Twelve moulded bus tees need a mounting along the skid's air header, a 30 mm square stainless tube 1667 mm long.

Datum is the header's front end and its top face. The tees' captive M5 screws, which reach 5 mm into whatever holds them, belong at 189, 352, 439, 602, 689, 852, 939, 1102, 1189, 1352, 1479 and 1642 mm. A tee's body is 30 mm long and 20 mm high, centred on its screw, and its socket faces sideways. Air couplings, 16 mm thick, stick out of the header's sides with their axes 15 mm below its top; a fitter must reach them under the tees. At the front, the air valve's hand lever swings back as far as 35 mm.

The tees weigh 30 g at most, but cables get tugged. The area is hosed down. We need 40 a year.

The tees want a flat upright face over the header, so I stand a flat bar on its top and weld it there. It is 45 x 5 mm, sawn from 304, which joins the stainless header and withstands hosing.

The 5 mm thickness matches the screws: each fills the whole thread, about six turns at 0.8 mm pitch, and ends level with the back. Tapped through holes need no nuts, so a tee can be changed from one side.

The holes are 26 mm above the header. A tee's body then starts 16 mm above it, and the couplings' upper edge is 7 mm below its top, which leaves 23 mm between them for fingers.

The bar is 1570 mm long. It starts 97 mm behind the header's front, 62 mm clear of the lever, and ends level with the header's rear end. The last hole is 25 mm from that end, so the whole tee is backed.

The part in OpenSCAD (millimetres):

```openscad
// Cable rail. y = 0 is the bar's front end, 97 mm behind the header's; z = 0 is the header's top face.

$fn = 96;

PITCH_Y = 250;
FIRST_ROW = -665;
ROWS = [for (j = [0:4]) FIRST_ROW + PITCH_Y * j];
HEADER_REAR = 720;
BAR_FRONT = -850;
BAR_H = 45;
BAR_T = 5;
TEE_Z = 26;
TAP_ROWS = concat(ROWS, [625]);
TEE_YS = [for (y = TAP_ROWS, d = [-93, 70]) y + d];

module bar() {
    difference() {
        translate([-BAR_T / 2, 0, 0])
            cube([BAR_T, HEADER_REAR - BAR_FRONT, BAR_H]);
        for (y = TEE_YS)
            translate([0, y - BAR_FRONT, TEE_Z])
                rotate([0, 90, 0])
                    cylinder(r = 2.5, h = 2 * BAR_T, center = true);
    }
}

bar();
```
